Three of these cut the grass under a robot mower. Each hangs freely on an 8 mm upright pin, 112 mm from the axis of a disc that turns at 2,400 rpm, and together they must sweep a circle of 280 mm. The disc lies above and a retaining ring below, with 1.25 mm between them. The nearest spacers between disc and ring stand 34 mm from the pin's axis, and the part must be able to swing right round when it hits a stone or a root.

It meets wet grass, sand and twigs. Owners change it at home, and it should last as long as its price allows. It must bend rather than shatter. We need 90,000 a year for new machines, and spares on top.

A wear part that is bought again and again should be a plain strip. It is stamped from 0.76 mm stainless 420, then hardened to 50 HRC: hard enough to hold an edge in sandy grass, short of the brittleness of full hardness.

It reaches 27.7 mm out from the pin, which puts its corners on the 280 mm circle, and 10 mm back. At 19 mm wide, its far corners are 29.3 mm from the pin, so it swings past the spacers with 5 mm to spare. The 0.76 mm leave half a millimetre of play in the gap, and the 8.25 mm hole turns freely on the pin.

Both long sides are ground at 20 degrees from the same face. When one edge is blunt, the owner turns the blade over and the other one leads. It weighs about 3.4 g and pulls at its pin with 0.0034 × 0.122 × 251² = 26 N.

The model, in OpenSCAD:

```openscad
// Blade.

$fn = 96;

CUT_R = 140;
PIN_R = 112;
BLADE_W = 19;
BLADE_T = 0.76;
BLADE_HEEL = 10;
BLADE_HOLE = 8.25;
BLADE_BEVEL = 20;
BLADE_TIP = round((sqrt(pow(CUT_R, 2) - pow(BLADE_W / 2, 2)) - PIN_R) * 10) / 10;
CORNER_R = 0.5;

y = BLADE_W / 2;
run = BLADE_T / tan(BLADE_BEVEL);
eps = 0.01;

module blade_outline() {
    hull()
        for (u = [-BLADE_HEEL + CORNER_R, BLADE_TIP - CORNER_R], v = [-1, 1])
            translate([u, v * (y - CORNER_R)])
                circle(r = CORNER_R);
}

// Cross-section with both long edges bevelled to the bottom face.
module blade_section() {
    polygon([[-y, 0], [y, 0], [y - run, BLADE_T], [run - y, BLADE_T]]);
}

module blade() {
    difference() {
        intersection() {
            translate([0, 0, -eps])
                linear_extrude(height = BLADE_T + 2 * eps)
                    blade_outline();
            translate([-BLADE_HEEL - eps, 0, 0])
                rotate([90, 0, 90])
                    linear_extrude(height = BLADE_HEEL + BLADE_TIP + 2 * eps)
                        blade_section();
        }
        translate([0, 0, -eps])
            cylinder(h = BLADE_T + 2 * eps, r = BLADE_HOLE / 2);
    }
}

blade();
```
